- Job: carry a flat motor on the end of a gear housing, on the gear's axis, and keep the gear's grease in.
- Datum: the housing's end face. The motor lies outward, the gear inward.
- Housing: 85 mm bore, open for 5 mm before the gear; six 3.4 mm holes on 99 mm, from 30° in steps of 60°.
- Seal supplied: O-ring 85 x 1.5 mm, against the housing's end face.
- Motor: 90 mm across, 0.63 kg; 25.98 mm pilot, 2 long; three M3 threads on 35 mm at 90, 210 and 330°, 5.5 deep, for M3 x 6 button screws put in from the gear side.
- A coupling turns 1 mm inside the datum within 23 mm diameter; its screw heads, on 30 mm, come to 1.35 mm.
- Load: 0.71 N m of motor torque and the motor's weight.
- The joint is worn, so length and mass count. 20 a year.

The load is small; what matters is that the motor runs true to the gear. Spigot, seating face and pilot bore are therefore turned in one chucking from 7075 bar, and the ears, groove and holes are milled.

The plate is 3 mm thick. An 84.98 mm spigot, 1.5 mm long, enters the housing's bore, and a 26 mm hole takes the motor's pilot. Counterbores 1.5 mm deep sink the 1.65 mm screw heads to 0.15 mm proud, clear of the turning coupling. They leave 4.5 mm of screw in the motor's 5.5 mm threads.

The groove lies just outside the spigot, 1.15 mm deep, so the O-ring is squeezed by 0.35 / 1.5 = 23%. Six rounded ears, 14 mm wide, put the housing's bolts outside both the seal and the motor's body.

The part in CadQuery (millimetres):

```python
"""Motor flange."""

import math
import cadquery as cq

LEAD_IN = 0.3
SLIP = 0.02  # play of a pilot, off the shaft
M3_CLEAR = 3.4
M3_COUNTERBORE = 6
BODY_D = 90
GREATEST_D = 105.6
LUG_PCD = 99
LUG_W = 14
LUG_CORNER = 5.5
LUG_ROOT = 1.7  # cutter radius at the root of each lug
MOTOR_LUGS = (30, 90, 150, 210, 270, 330)
GEAR_D = 85
MOTOR_FLANGE_T, MOTOR_PILOT_D, MOTOR_PCD = 3, 26, 35
MOTOR_SCREWS = (90, 210, 330)
MOTOR_SCREW_SINK = 1.5
SPIGOT_BORE, SPIGOT_L = 81, 1.5  # centres the motor in the gear's seat
GROOVE_W = 1.9
GROOVE_DEPTH = 1.15


def polar(radius, angle):
    return (radius * math.cos(math.radians(angle)), radius * math.sin(math.radians(angle)))


def circle_of(pcd, angles):
    return [polar(pcd / 2, angle) for angle in angles]


def at_radius(edge, radius):
    center = edge.Center()
    return abs(math.hypot(center.x, center.y) - radius) < 0.01


# The body's circle with a round-cornered lug at each angle; each bar makes two opposite lugs
bar = (
    cq.Workplane("XY")
    .box(GREATEST_D, LUG_W, MOTOR_FLANGE_T, centered=(True, True, False))
    .edges("|Z")
    .fillet(LUG_CORNER)
)
flange = cq.Workplane("XY").circle(BODY_D / 2).extrude(MOTOR_FLANGE_T)
for angle in MOTOR_LUGS[:3]:
    flange = flange.union(bar.rotate((0, 0, 0), (0, 0, 1), angle))
flange = (
    flange.edges("|Z")
    .filter(lambda e: at_radius(e, BODY_D / 2) and abs(e.Center().y) > 0.01)
    .fillet(LUG_ROOT)
)

# Groove around the spigot
flange = (
    flange.copyWorkplane(cq.Workplane("XY"))
    .circle(GEAR_D / 2 + GROOVE_W)
    .circle((GEAR_D - SLIP) / 2)
    .cutBlind(GROOVE_DEPTH)
)

spigot = (
    cq.Workplane("XY")
    .circle((GEAR_D - SLIP) / 2)
    .circle(SPIGOT_BORE / 2)
    .extrude(-SPIGOT_L)
    .faces("<Z")
    .edges(cq.selectors.RadiusNthSelector(-1))
    .chamfer(LEAD_IN)
)
flange = flange.union(spigot)

# Motor pilot
flange = (
    flange.faces(">Z")
    .workplane(origin=(0, 0, 0))
    .hole(MOTOR_PILOT_D)
    .faces(">Z")
    .edges("%CIRCLE")
    .filter(lambda e: abs(e.radius() - MOTOR_PILOT_D / 2) < 0.001)
    .chamfer(LEAD_IN)
)

# Screw holes, the motor's counterbored from below
flange = (
    flange.faces(">Z")
    .workplane(origin=(0, 0, 0))
    .pushPoints(circle_of(LUG_PCD, MOTOR_LUGS) + circle_of(MOTOR_PCD, MOTOR_SCREWS))
    .hole(M3_CLEAR)
    .copyWorkplane(cq.Workplane("XY"))
    .pushPoints(circle_of(MOTOR_PCD, MOTOR_SCREWS))
    .circle(M3_COUNTERBORE / 2)
    .cutBlind(MOTOR_SCREW_SINK)
)

result = flange
```
